- Crosshead of a gripper: a nut pulls it down, and it pulls two couplers that close the fingers.
- Datum: its centre, level with the coupler pins; z up.
- Two hardened 5 mm guide pins at (0, ±16); travel 8.95 mm.
- Coupler pins, 3 x 14 mm along y, at x = ±12. Couplers are 4 mm thick with 6 mm eyes, lean 18 to 23° inward and pull 377 N each. They are lowered in from above, already hanging from the fingers; the pins follow from the back.
- If one finger alone takes the load: 8.6 N m of tilt.
- Nut: 12 mm body through the middle, flange against z = -3.5, four M3 on an 18 mm circle at 60, 120, 240 and 300°.
- On the guide pins, 2 mm buffers must end at z = 12.
- Room: 34.4 (x) x 25.3 mm; about the guide pins 10.6 x 42 mm.
- Above the coupler sides are the roots of the fingers' outer links, 10.5 mm round, with their axes along y at x = ±19, z = 7.85 when the fingers are open. The yoke may rise 0.8 mm more as its buffers give.
- 400 a year.

Tilt is the hard load, because it would wedge a short slider on its pins. The yoke is only 7 mm thick in the middle, but its ends rise to z = 10, so each guide bore is 13.5 mm long. The buffers sit on these ends.

Phosphor bronze slides on hardened pins without bushes. It is milled from flat, and both guide bores are reamed in one set-up to 5.03 mm, so that they stay parallel.

Each coupler has a slot of 4.4 mm, 0.2 mm clear on either side. The back of the slot leans 15° and leads the eye down to its pin position, which the fitter cannot reach by hand. The pin bores are blind from the back, and an M4 set screw closes each.

The centre hole is 12.2 mm, so the nut can settle on its screw before the four M3 screws are tightened. The upper edges on the two coupler sides are bevelled.

The model, in OpenSCAD:

```openscad
// Yoke.

$fn = 96;

LEAD_IN = 0.3;  // chamfer of seams and hole mouths
CORNER_R = 3.5;  // milled inside corners
COUPLER_W = 6;
COUPLER_PIN_D = 3;
CLEVIS_GAP = 4.4;
YOKE_PIN_X = 12;
YOKE_PIN_L = 14;
YOKE_PLUG_L = 4;
YOKE_X = 15.5;
YOKE_Y = 11;
YOKE_H = 7;
YOKE_EDGE = 2;
RAMP_ANGLE = 15;  // the back of each slot in the yoke leads the coupler's eye to its pin
RAMP_GAP = 0.2;
HORN_R = 4.5;  // the yoke's ends rise, to lengthen its guide
HORN_TOP = 10;
GUIDE_D = 5;
GUIDE_Y = 16;
NUT_D = 12;
NUT_CIRCLE = 18;
PITCH = 0.7;  // M4
DRILL_POINT = 0.3;  // height of a 118 degree point, in diameters
eps = 0.01;

// Holes start at the origin and go up.
module bore(d, depth) {
    translate([0, 0, -eps])
        cylinder(h = depth + eps, d = d);
}

module mouth(d, chamfer = LEAD_IN) {
    translate([0, 0, -eps])
        cylinder(h = chamfer + 2 * eps, r1 = d / 2 + chamfer + eps, r2 = d / 2 - eps);
}

// The drill that goes ahead of a tap or reamer.
module pilot(core, deep) {
    rotate_extrude()
        polygon([
            [0, -eps],
            [core / 2, -eps],
            [core / 2, deep],
            [0, deep + DRILL_POINT * core]
        ]);
}

module ream(d, depth) {
    bore(d, depth);
    pilot(round(10 * (d - 0.2)) / 10, depth + 0.6);
}

module tap(d, depth) {
    bore(d, depth);
    pilot(d - PITCH, depth + 1.6 * PITCH);
}

module yoke_outline() {
    offset(r = -CORNER_R) offset(delta = CORNER_R) {
        offset(r = 1)
            square([2 * YOKE_X - 2, 2 * YOKE_Y - 2], center = true);
        hull()
            for (y = [-GUIDE_Y, GUIDE_Y])
                translate([0, y]) circle(HORN_R);
    }
}

module yoke_bore() {
    d = NUT_D + 0.2;  // the nut finds its own centre before it is screwed tight
    translate([0, 0, -YOKE_H / 2]) {
        bore(d, YOKE_H + eps);
        mouth(d);
    }
}

module yoke_guide() {
    d = GUIDE_D + 0.03;
    translate([0, 0, -YOKE_H / 2]) {
        bore(d, HORN_TOP + YOKE_H / 2 + eps);
        mouth(d);
    }
    translate([0, 0, HORN_TOP])
        mirror([0, 0, 1]) mouth(d);
}

module yoke_pin_bore() {
    d = COUPLER_PIN_D + 0.02;
    ream(d, YOKE_Y + YOKE_PIN_L / 2);
    mouth(d, 0.7);
    tap(4, YOKE_PLUG_L + 1.1);
}

module ramp() {
    translate([YOKE_PIN_X, 0, 0])
        rotate([0, -RAMP_ANGLE, 0])
            translate([-COUPLER_W / 2 - RAMP_GAP, -CLEVIS_GAP / 2, -YOKE_H])
                cube([YOKE_X, CLEVIS_GAP, 2 * YOKE_H]);
}

difference() {
    union() {
        translate([0, 0, -YOKE_H / 2])
            linear_extrude(YOKE_H) yoke_outline();
        for (y = [-GUIDE_Y, GUIDE_Y])
            translate([0, y, YOKE_H / 2 - eps])
                cylinder(h = HORN_TOP - YOKE_H / 2 + eps, r = HORN_R);
    }

    // the ends pass under the outer links' roots
    for (x = [-YOKE_X, YOKE_X])
        translate([x, 0, YOKE_H / 2])
            rotate([90, 0, 0])
                cylinder(h = 2 * (YOKE_Y + eps), r = YOKE_EDGE, center = true, $fn = 4);

    ramp();
    mirror([1, 0, 0]) ramp();

    yoke_bore();

    for (y = [-GUIDE_Y, GUIDE_Y])
        translate([0, y, 0]) yoke_guide();

    for (a = [60, 120, 240, 300])
        translate([NUT_CIRCLE / 2 * cos(a), NUT_CIRCLE / 2 * sin(a), -YOKE_H / 2])
            bore(3.4, YOKE_H + eps);

    for (x = [YOKE_PIN_X, -YOKE_PIN_X])
        translate([x, YOKE_Y, 0])
            rotate([90, 0, 0]) yoke_pin_bore();
}
```
